- Part of the index finger's middle-joint linkage in a hand exoskeleton. It must also drive the fingertip joint.
- Datum: its pivot on the finger's saddle, x toward the wrist, y up. Its other pivot is at (4, 16.5). Both are 2 mm shoulder screws; the shoulder is 11 mm long and the links between the two side plates take 6 mm.
- The driven wheel's axis is on the saddle, 10 mm from the datum. With the finger straight it lies almost level, toward the fingertip. As the joint bends 88°, it travels round the datum, downward, while this link keeps its heading.
- The fingertip must turn two thirds as far as the middle joint.
- Load: 0.16 N m at the wheel at most, shared by two links side by side. They also help to carry the middle joint's stop load, up to 0.68 N m.
- 40 a year; no tooling.

A ratio of two thirds on 10 mm centres gives pitch radii of 4 and 6 mm. Module 1 makes that 8 and 12 teeth. Since the wheel rolls only 88° round this link, three teeth at 45° pitch are enough; the rest stays a plain bar, 4.4 mm wide.

Teeth this small need finer detail than powder printing gives, so the link is printed flat in tough resin and both holes are reamed to 2 mm for the gear centres. It is 2.5 mm thick, its half of what the shoulder leaves.

The load is 0.16 / 0.006 = 27 N, or 13 N a link. With a tooth form factor of about 0.3 that is 18 MPa at the root. A 25° pressure angle, a small profile shift and 0.35 mm root fillets strengthen the teeth. Backlash of 0.15 mm keeps them from jamming. The root circle leaves 1.95 mm round the hole. The middle joint's stop load still has to be tested in this resin.

The part in build123d (millimetres):

```python
"""Pinion link. The index finger's middle tie, with the sector that drives the end joint."""

import math
from typing import NamedTuple
from build123d import *

OUTER_T = 2.5
PIVOT_D = 2
INNER_BOSS, OUTER_BOSS, OUTER_WAIST = 3.2, 3, 4.4
PARALLEL = 8  # between the two pivots of a pair
STOP_GAP = 0.02  # stop faces touch, and are drawn this far apart


def polar(radius, angle):
    return Vector(radius, 0).rotate(Axis.Z, angle)


def bearing_of(point):
    return math.degrees(math.atan2(point.Y, point.X))


class Linkage:
    """Two linked parallelograms that turn a saddle about the origin, which lies in the wearer's joint.

    Seen from the thumb side: x toward the wrist, y up. The crank (a, c, c2) and its guide (a2, c1) stand on
    the base; the cross link (b, c, c1) and its tie (b2, c2) stand on the saddle. The guide meets the crank
    when the joint is straight, and again at the end of the travel.
    """

    def __init__(self, base, saddle, travel, lever=None, parallel=PARALLEL, lean=None):
        self.a, self.b, self.travel = Vector(base), Vector(saddle), travel
        touch = 2 * math.degrees(math.asin((INNER_BOSS + STOP_GAP / 2) / parallel))
        self.lean = lean or (bearing_of(self.b) - bearing_of(self.a) + touch) / 2
        self.a2 = self.a + polar(parallel, bearing_of(self.b) - self.lean)
        toe = (self.a2 - self.a).rotate(Axis.Z, touch)
        self.b2 = self.b + (lever or toe)
        self.c, self.c1, self.c2 = self.a + self.b, self.a2 + self.b, self.a + self.b2
        self.waist = stop_waist(parallel, self.lean + travel, INNER_BOSS)


def stop_waist(parallel, angle, boss):
    """The width of two parallel links whose bosses meet each other's flanks at this angle of their parallelogram."""
    return 2 * (polar(parallel, angle).Y - boss - STOP_GAP)


class Gear(NamedTuple):
    teeth: int
    formed: int  # teeth of the sector
    shift: float  # in modules, as the next
    addendum: float


MODULE, PRESSURE_ANGLE, BACKLASH, DEDENDUM, ROOT_FILLET = 1, 25, 0.15, 1.2, 0.35
PINION, WHEEL = Gear(8, 3, 0.15, 0.9), Gear(12, 4, -0.15, 1)
END_RATIO = PINION.teeth / WHEEL.teeth
GEAR_CENTRES = MODULE * (PINION.teeth + WHEEL.teeth) / 2
MIDDLE = Linkage((4, 16.5), (-8.5, 15), 88, lean=47.5)
END_LEVER = polar(7, 150)
END = Linkage((1.5, 14.5), (-5.5, 13.6), MIDDLE.travel * END_RATIO, lever=END_LEVER)
END_JOINT = Vector(MIDDLE.b2.X - math.sqrt(GEAR_CENTRES**2 - (END.a2.Y - MIDDLE.b2.Y) ** 2) - END.a2.X, 0)
MIDDLE_ANCHOR = END_JOINT + END.a2  # on the index finger it is also the wheel's pivot


def bars(points, width):
    """Straight bars with round ends from point to point."""
    with BuildSketch() as sketch:
        for start, end in zip(points, points[1:]):
            with Locations((start + end) / 2):
                SlotCenterToCenter((end - start).length, width, rotation=bearing_of(end - start))
    return sketch.sketch


def sector(gear, first):
    """Involute teeth on their root circle, anticlockwise from the angle of the first."""
    pitch, pressure = MODULE * gear.teeth / 2, math.radians(PRESSURE_ANGLE)
    base, root, tip = pitch * math.cos(pressure), pitch + (gear.shift - DEDENDUM) * MODULE, pitch + (gear.shift + gear.addendum) * MODULE
    thickness = MODULE * (math.pi / 2 + 2 * gear.shift * math.tan(pressure)) - BACKLASH / 2

    def involute(radius):
        angle = math.acos(min(base / radius, 1))
        return math.tan(angle) - angle

    def half(radius):
        return math.degrees(thickness / 2 / pitch + involute(pitch) - involute(radius))

    with BuildSketch() as tooth:
        with BuildLine():
            for side in (1, -1):
                flank = Spline([polar(r, side * half(r)) for r in (base + (tip - base) * (k / 5) ** 2 for k in range(6))])
                Line((0, 0), flank @ 0)
            ThreePointArc(polar(tip, half(tip)), (tip, 0), polar(tip, -half(tip)))
        make_face()
    with BuildSketch() as sketch:
        with PolarLocations(0, gear.formed, first, gear.formed * 360 / gear.teeth):
            add(tooth.sketch)
        Circle(root)
        feet = [edge @ end for edge in sketch.edges().filter_by(GeomType.LINE) for end in (0, 1) if (edge @ end).length < root + 1e-3]
        fillet([v for v in sketch.vertices() if any((Vector(v) - foot).length < 1e-5 for foot in feet)], ROOT_FILLET)
    return sketch.sketch


top = MIDDLE.c2 - MIDDLE.b2
with BuildPart() as part:
    with BuildSketch():
        add(sector(PINION, bearing_of(MIDDLE_ANCHOR - MIDDLE.b2)))
        add(bars([Vector(), top], OUTER_WAIST))
        with Locations(top):
            Circle(OUTER_BOSS)
    extrude(amount=OUTER_T)
    with Locations((0, 0), top):
        Hole(PIVOT_D / 2)

result = part.part
```
